Design the holder for the lower push-button station on a manipulator's handle frame. It fixes the station beside the frame's upright, a 25 mm square tube, and shields it from knocks at both sides.

The station is a block 56 mm wide, 100 mm high and 64 mm deep. Its flat back has two M5 tapped holes on the centre line, 74 mm apart; the buttons are on the front. An air hose enters through its upper end, so that end stays open. Someone may strike the stop button with 150 N. To leave room for a hand, stay within 80 mm of the upright's side. The air is dusty but dry. Volume: 60 a year.

A folded channel does both jobs: its floor carries the station, and its two walls take the knocks, one of them lying flat against the upright for welding. Both ends are open, which leaves the hose free. It is laser-cut and folded from 2 mm DC01, which bends well to a 2 mm inner radius.

The width follows from those bends. Outside it is 65 mm, so between the bends 57 mm of floor is flat, and the 56 mm station lies on it without riding up a radius. It is 104 mm long, 2 mm past the station at each end. The walls are 62 mm high, so the station's front stands 4 mm out of the guard and the buttons stay easy to reach.

Two 5.5 mm holes, 74 mm apart, take the screws. A 150 N blow bends the floor at the welded wall with 150 × 31.5 / 69 = 68 MPa.

The part in FreeCAD (millimetres):

```python
"""Lower guard."""

import math

import FreeCAD as App
import Part
from FreeCAD import Vector

CLEAR = {4: 4.5, 5: 5.5, 6: 6.6, 8: 9, 10: 11, 12: 13.5, 16: 17.5, 20: 22}
STATION_W, STATION_D, GUARD_T = 56, 62, 2
STATIONS = [dict(high=130, z=-732, back=-408, buttons=3, proud=6), dict(high=104, z=-1122, back=-385, buttons=2, proud=12)]  # the upper station, then the lower one; only high shapes the guard


def tray(width, length, high, holes, thick, radius):
    """Folded sheet: a floor on z = 0 with a wall on the left and right. holes: (x, y, diameter) in the floor."""
    out = radius + thick
    edge = width / 2
    bend = edge - out
    k = math.sqrt(0.5)

    def at(x, z):
        return Vector(x, -length / 2, z)

    def line(a, b):
        return Part.LineSegment(at(*a), at(*b)).toShape()

    def arc(a, mid, b):
        return Part.Arc(at(*a), at(*mid), at(*b)).toShape()

    profile = Part.Wire([
        line((-bend, 0), (bend, 0)),
        arc((bend, 0), (bend + out * k, out - out * k), (edge, out)),
        line((edge, out), (edge, high)),
        line((edge, high), (edge - thick, high)),
        line((edge - thick, high), (edge - thick, out)),
        arc((edge - thick, out), (bend + radius * k, out - radius * k), (bend, thick)),
        line((bend, thick), (-bend, thick)),
        arc((-bend, thick), (-bend - radius * k, out - radius * k), (-edge + thick, out)),
        line((-edge + thick, out), (-edge + thick, high)),
        line((-edge + thick, high), (-edge, high)),
        line((-edge, high), (-edge, out)),
        arc((-edge, out), (-bend - out * k, out - out * k), (-bend, 0)),
    ])
    sheet = Part.Face(profile).extrude(Vector(0, length, 0))
    for x, y, d in holes:
        sheet = sheet.cut(Part.makeCylinder(d / 2, thick + 2, Vector(x, y, -1)))
    return sheet


def station_screws(s):
    return [(0, y * (s["high"] / 2 - 15)) for y in (-1, 1)]


def guard_sheet(s):
    return dict(width=STATION_W + 4 * GUARD_T + 1, length=s["high"], high=STATION_D, holes=[(x, y, CLEAR[5]) for x, y in station_screws(s)], thick=GUARD_T, radius=GUARD_T)


result = tray(**guard_sheet(STATIONS[1]))
Part.show(result)
```
